Design the outer tooth of a rake that a robot pulls through paddy 20 to 40 mm deep. It should part the grain without scooping it, and run close to a concrete floor without touching.

- It bolts to the rear of a 2 mm aluminium web that reaches from 108 to 205 mm above the floor.
- The web has 5.5 mm holes for M5 at 31 mm either side of the tooth's centre line, at heights of 120 and 192 mm. Nuts go on from the front.
- Nothing may stand out at the rear, where grain would hang up.
- The tip should pass about 5 mm above the floor.
- At a raised floor joint the tip may catch. It then takes 140 N, 7 mm above the floor, from ahead or behind.
- The same tooth should serve both ends of the rake; 40 are needed a year.
- Sun, dust and abrasion by grain.

A caught tip makes this a cantilever held at its lower studs: 140 N × 113 mm = 15.8 N m. The tooth is 120 mm wide there, less two 5 mm holes. In 3 mm aluminium 5052 that gives 96 MPa, half the yield. In 2 mm it would give 216 MPa and bend for good.

Below the web the straight sides sweep in over the last 100 mm to a tip of 46 mm radius. Grain can then slide off to both sides, and there is no corner to dig into a joint. The tooth is 207 mm high from tip to top.

The top edge folds forward 24 mm, which stiffens it and covers the web's upper edge. Four 5 mm holes take studs pressed flush with the rear face, so nothing catches grain. Outline and holes are symmetrical, so one part fits either end. It is laser-cut, folded once and powder coated.

The part in FreeCAD (millimetres):

```python
"""End tooth."""

import FreeCAD as App
import Part
from FreeCAD import Vector

POST_X = 232
BLADE_W = 646
BLADE_TOP = 212
BLADE_FLANGE = 24
TOOTH_T = 3
END_TOOTH_W = 120
TOOTH_TIP_Z = 5
TOOTH_TAPER = 100
TOOTH_TIP_R = 46
END_TOOTH_X = (BLADE_W - END_TOOTH_W) / 2
STUD_D = 5
STUD_ZS = (120, 192)
STUD_XS = (POST_X, 2 * END_TOOTH_X - POST_X)


def folded(points, t):
    """Section of a sheet with one square fold. The outer face runs through the three points, and the inside radius is t."""
    a, b, c = points
    u, v = (a - b).normalize(), (c - b).normalize()
    centre = b + (u + v) * (2 * t)
    middle = (u + v).normalize()
    outer = [b + u * (2 * t), centre - middle * (2 * t), b + v * (2 * t)]
    inner = [centre - u * t, centre - middle * t, centre - v * t]
    edges = [
        Part.makeLine(a, outer[0]),
        Part.Arc(*outer).toShape(),
        Part.makeLine(outer[2], c),
        Part.makeLine(c, c + u * t),
        Part.makeLine(c + u * t, inner[0]),
        Part.Arc(*inner).toShape(),
        Part.makeLine(inner[2], a + v * t),
        Part.makeLine(a + v * t, a),
    ]
    return Part.Face(Part.Wire(edges))


def tooth_outline(width):
    """Rear view of a tooth below z = 0: straight sides that sweep in to a round tip."""
    half, tip = width / 2, TOOTH_TIP_Z - BLADE_TOP
    shoulder, centre = tip + TOOTH_TAPER, Vector(0, 0, tip + TOOTH_TIP_R)
    flank = ((TOOTH_TAPER - TOOTH_TIP_R) ** 2 + half**2 - TOOTH_TIP_R**2) / (2 * (half - TOOTH_TIP_R))
    flank_centre = Vector(half - flank, 0, shoulder)
    meet = centre + (centre - flank_centre).normalize() * TOOTH_TIP_R
    start = Vector(half, 0, shoulder)
    middle = flank_centre + (start + meet - flank_centre * 2).normalize() * flank
    left_start, left_middle, left_meet = [Vector(-p.x, 0, p.z) for p in (start, middle, meet)]
    edges = [
        Part.makeLine(left_start, Vector(-half, 0, 1)),
        Part.makeLine(Vector(-half, 0, 1), Vector(half, 0, 1)),
        Part.makeLine(Vector(half, 0, 1), start),
        Part.Arc(start, middle, meet).toShape(),
        Part.Arc(meet, Vector(0, 0, tip), left_meet).toShape(),
        Part.Arc(left_meet, left_middle, left_start).toShape(),
    ]
    return Part.Face(Part.Wire(edges))


# y = 0 is the rear face, z = 0 the top
TOOTH_SECTION = [Vector(0, BLADE_FLANGE, 0), Vector(0, 0, 0), Vector(0, 0, -BLADE_TOP)]

section = folded(TOOTH_SECTION, TOOTH_T)
section.translate(Vector(-END_TOOTH_W, 0, 0))
tooth = section.extrude(Vector(2 * END_TOOTH_W, 0, 0))

outline = tooth_outline(END_TOOTH_W)
outline.translate(Vector(0, -2 * BLADE_FLANGE, 0))
tooth = tooth.common(outline.extrude(Vector(0, 4 * BLADE_FLANGE, 0)))

for x in STUD_XS:
    for z in STUD_ZS:
        base = Vector(x - END_TOOTH_X, -2 * TOOTH_T, z - BLADE_TOP)
        tooth = tooth.cut(Part.makeCylinder(STUD_D / 2, 4 * TOOTH_T, base, Vector(0, 1, 0)))

result = tooth
Part.show(result)
```
